This cover closes the top of a mower's cast carrying arm and makes its handle pleasant to hold, without carrying any of the weight. Taking x forward from the front axle, y left and z up from the lawn, it lies in a 2.8 mm deep recess of the arm from x -416 forward, 92 mm wide at the back and 117 mm where it opens into the hand hole at x -250, continues the arm's supplied surface at about z 290, and rests on four seats at (-392, ±30, 274) and (-280, ±36, 276). At its front end is the cast handle bar, 104 mm wide, x -252 to -238, top at z 287, with a lip at the bottom that reaches forward to x -234.6 below z 269.5; hands, sun and rain wear on it, and 8,000 are needed a year.

The hand should feel one smooth edge, so the cover's front end bends down over the bar in a 12 mm radius and stops at z 270, half a millimetre above the bar's lip. Cover and lip end flush, so along the lip the fingers meet no cut edge. The bend alone would meet the top in a ridge across the handle, about 18 degrees in the middle and 30 near the sides; a 5 mm radius rounds it, and takes at most 0.3 mm off the wall. The nose, 116 mm wide, stands 6 mm past each end of the lip, where square edges would be bare and a hand reaching in could brush them. So its front edges have a 1 mm radius there, and its lower corners are cut off at 45 degrees, which leaves about 1 mm of lower edge past each end of the lip. A radius along the whole lower edge would lay the lip's own edge bare. The nose's back edges stay square: between the bar's end and the wall of the hand hole only 11 mm are open, too narrow for most grown fingers, though a slender one can still get in and feel them.

To keep the weight off the plastic, the nose stays clear of the bar, by about 2 mm on top and 0.7 mm in front. The pull goes into the casting below it.

ASA, moulded with a 2.4 mm wall, stands sun and sweat. Four bosses reach down to the seats and take screws from below, so the top has no holes where water could stand. All faces open along z with 2 degrees of draft at the edge, and a plain two-plate mould does it.

CAD program (build123d, mm):

```python
"""Grip cover."""

import math
from functools import cache
from build123d import *

COVER_WALL = 2.4
DRAFT = 1
PILOT_M = 3.3
CUT = Mode.SUBTRACT
KEEP = Mode.INTERSECT


def tan(degrees):
    return math.tan(math.radians(degrees))


def both(points):
    """The points and their mirror images in the middle plane; of half an outline, the whole."""
    return [*points, *((p[0], -p[1], *p[2:]) for p in reversed(points))]


def across(points):
    """The same for a sketch whose first size runs across the mower."""
    return [*points, *((-p[0], *p[1:]) for p in reversed(points))]


def sunk(net, depth, closed):
    """The control net of a surface, moved inward by depth. Its end rings stay flat: they move in if closed, or else out."""
    rows, n, moved = len(net), len(net[0]), []
    facing = [[(net[i + 1][(j + 1) % n] - net[i][j]).cross(net[i][(j + 1) % n] - net[i + 1][j]).normalized() for j in range(n)] for i in range(rows - 1)]
    middle = sum(net[1], Vector()) / n
    inward = 1 if sum(f.dot(middle - p) for f, p in zip(facing[0], net[1])) > 0 else -1
    for i, ring in enumerate(net):
        moved.append([])
        for j, p in enumerate(ring):
            near = [facing[k][m] * inward for k in (i - 1, i) if 0 <= k < rows - 1 for m in (j - 1, j)]
            way = sum(near, Vector()).normalized()
            moved[i].append(p + way * (depth / math.sqrt(sum(way.dot(f) for f in near) / len(near))))
    for i, other, shut in ((0, 1, closed[0]), (-1, -2, closed[1])):
        axis = sum((a.cross(b) for a, b in zip(net[i], net[i][1:] + net[i][:1])), Vector()).normalized()
        axis *= math.copysign(1, axis.dot(sum(net[-1 - i], Vector()) - sum(net[i], Vector())))
        level = axis.dot(net[i][0]) + (depth if shut else -depth)
        moved[i] = [p + axis * (level - axis.dot(p)) for p in moved[i]]
    return moved


@cache
def skin(form, depth=0):
    """A smooth, symmetric body, or the room inside it at a depth. form: (ribs, softness of each rib, softness of each ring, closed ends).
    A rib is a line of control points on the left half; equal places on all ribs make a ring. A small softness gives a crease."""
    ribs, round_soft, along_soft, closed = form
    net = [[Vector(p) for p in both(ring)] for ring in zip(*ribs)]
    net = sunk(net, depth, closed) if depth else net
    round_soft, along_soft = (*round_soft, *round_soft[::-1]), (0, *along_soft, 0)

    def span(points, soft, k):
        mix = lambda m: (points[k] * soft[m] + points[m] * soft[k]) / (soft[k] + soft[m])
        return [mix(k - 1), points[k], mix((k + 1) % len(points))]

    arcs = [[span(ring, round_soft, j) for j in range(len(round_soft))] for ring in net]
    faces = [Face.make_bezier_surface([span([ring[j][m] for ring in arcs], along_soft, i) for m in range(3)])
             for i in range(1, len(net) - 1) for j in range(len(round_soft))]
    ends = [Face(Wire([Edge.make_bezier(*arc) for arc in ring])) for ring in (arcs[0], arcs[-1])]
    return Solid(Shell(faces + ends))


def outline(points, grow=0):
    """Corners (u, v) or (u, v, radius) of a rounded polygon, moved outward by grow."""
    corners = [Vector(p[0], p[1]) for p in points]
    turn = math.copysign(1, sum(a.cross(b).Z for a, b in zip(corners, corners[1:] + corners[:1])))
    grown = []
    for k, p in enumerate(points):
        a, b = (corners[k] - corners[k - 1]).normalized(), (corners[(k + 1) % len(points)] - corners[k]).normalized()
        c = corners[k] + Vector(a.Y + b.Y, -a.X - b.X) * (turn * grow / (1 + a.dot(b)))
        r = p[2] if len(p) > 2 else 0
        grown.append((c.X, c.Y, r and max(r + grow * math.copysign(1, a.cross(b).Z * turn), 0.3)))
    return grown


def wire(points, grow=0):
    """A rounded polygon. A radius too large for its corner runs to the middle of the shorter side."""
    points, ends, edges = outline(points, grow), [], []
    for k, (u, v, r) in enumerate(points):
        c = Vector(u, v)
        a, b = (Vector(*points[m % len(points)][:2]) - c for m in (k - 1, k + 1))
        half = math.radians(a.get_angle(b)) / 2
        r = min(r, 0.48 * min(a.length, b.length) * math.tan(half))
        a, b = a.normalized(), b.normalized()
        ends.append((c + a * (r / math.tan(half)), c + (a + b).normalized() * (r / math.sin(half) - r), c + b * (r / math.tan(half))) if r else (c, None, c))
    for (a, m, b), after in zip(ends, ends[1:] + ends[:1]):
        if m is not None:
            edges.append(Edge.make_three_point_arc(a, m, b))
        edges.append(Edge.make_line(b, after[0]))
    return Wire(edges)


def prism(points, start, end, plane=Plane.XY, grow=0, draft=0):
    """A rounded polygon on a plane, extruded from start to end along its normal; with draft it narrows toward end."""
    first = plane * Pos(0, 0, start) * wire(points, grow)
    if not draft:
        return Solid.extrude(Face(first), plane.z_dir * (end - start))
    return Solid.make_loft([first, plane * Pos(0, 0, end) * wire(points, grow - abs(end - start) * tan(draft))], ruled=True)


def pin(x, y, start, end, d, draft=DRAFT, plane=Plane.XY):
    """A round boss or core pin, d across at start, that narrows toward end."""
    length = abs(end - start)
    at = Plane(plane.from_local_coords((x, y, start)), x_dir=plane.x_dir, z_dir=plane.z_dir * (1 if end > start else -1))
    return Solid.make_cone(d / 2, d / 2 - length * tan(draft), length, at) if draft else Solid.make_cylinder(d / 2, length, at)


def boss(x, y, start, end, d, draft=DRAFT, plane=Plane.XY):
    """The same, given by its size at the free end."""
    return pin(x, y, start, end, d + 2 * abs(end - start) * tan(draft), draft, plane)


SIDE = Plane((0, 0, 0), x_dir=(1, 0, 0), z_dir=(0, -1, 0))  # sketches in x, z; offsets run to the right
FRONT = Plane.YZ  # sketches in y, z; offsets run forward
ARM_FORM = ((
    ((-561, 5, 227), (-556, 14, 228), (-540, 22, 228), (-516, 26, 228), (-494, 28, 228), (-454, 28, 281), (-400, 28, 289), (-330, 28, 291), (-250, 32, 292), (-205, 40, 291), (-176, 42, 289)),
    ((-561, 12, 227), (-555, 30, 228), (-539, 47, 228), (-516, 60, 228), (-494, 64, 228), (-456, 55, 279), (-400, 54, 287), (-330, 58, 289), (-250, 74, 290), (-205, 96, 288), (-176, 100, 287)),
    ((-561, 17, 224), (-556, 36, 225), (-540, 55, 225), (-516, 68, 225), (-490, 72, 225), (-447, 70, 267), (-400, 69, 270), (-330, 73, 270), (-250, 88, 270), (-205, 109, 270), (-176, 112, 270)),
    ((-561, 26, 200), (-557, 40, 200), (-541, 58, 200), (-516, 70, 200), (-490, 74, 200), (-447, 75, 200), (-400, 74, 200), (-330, 77, 200), (-250, 92, 200), (-205, 113, 200), (-176, 116, 200)),
), (6, 1, 1, 0.1), (2, 2, 2, 1, 1.5, 3, 3, 3, 2), (True, False))


def cover_bosses(places):
    return [boss(x, y, 300, z, 7.6, 0.6) for x, y, z in places]


def cover_pilots(places, depth=11.6, pilot=PILOT_M):
    return [pin(x, y, z - 1, z + depth, pilot + 0.1, 0.5) for x, y, z in places]


GRIP_COVER = both([(-225, 61), (-330, 50, 300), (-416, 46, 8)])
GRIP_SCREWS = both([(-392, 30, 274), (-280, 36, 276)])
GRIP_ENDS = across([(58.75, 310), (57.5, 274.3, 4), (48.2, 265, 4)])  # the nose from the front: its lower corners are cut off from the lip's ends
RIDGE_R, EDGE_R = 5, 1  # where the bend meets the top; the nose's free front edges


def grip_nose(depth):
    return prism([(-430, 200), (-430, 300), (-262, 300), (-262, 293.5 - depth), (-236 - depth, 291.5 - depth, 12 - depth), (-230 - depth, 200)], -80, 80, SIDE)


# The nose's outside with rounded edges, 0.02 larger so that no faces coincide. The radius runs on along all edges that are tangent
with BuildPart() as ends:
    add(prism(GRIP_ENDS, -420, -220, FRONT))
    add(prism([(-430, 200), (-430, 306.4), (-236, 291.5, 12), (-230, 200)], -80, 80, SIDE, 0.02), mode=KEEP)
    fillet(ends.edges().group_by(Axis.X)[-1], EDGE_R)

with BuildPart() as cover:
    add(skin(ARM_FORM))
    add(prism(GRIP_COVER, 300, 270, draft=2), mode=KEEP)
    add(grip_nose(0), mode=KEEP)
    fillet(cover.edges().filter_by_position(Axis.X, -245, -240).filter_by_position(Axis.Z, 290, 292), RIDGE_R)
    add(ends.part, mode=KEEP)
    add((skin(ARM_FORM, COVER_WALL) & grip_nose(COVER_WALL)) - cover_bosses(GRIP_SCREWS), mode=CUT)
    add(cover_pilots(GRIP_SCREWS), mode=CUT)

result = cover.part
```
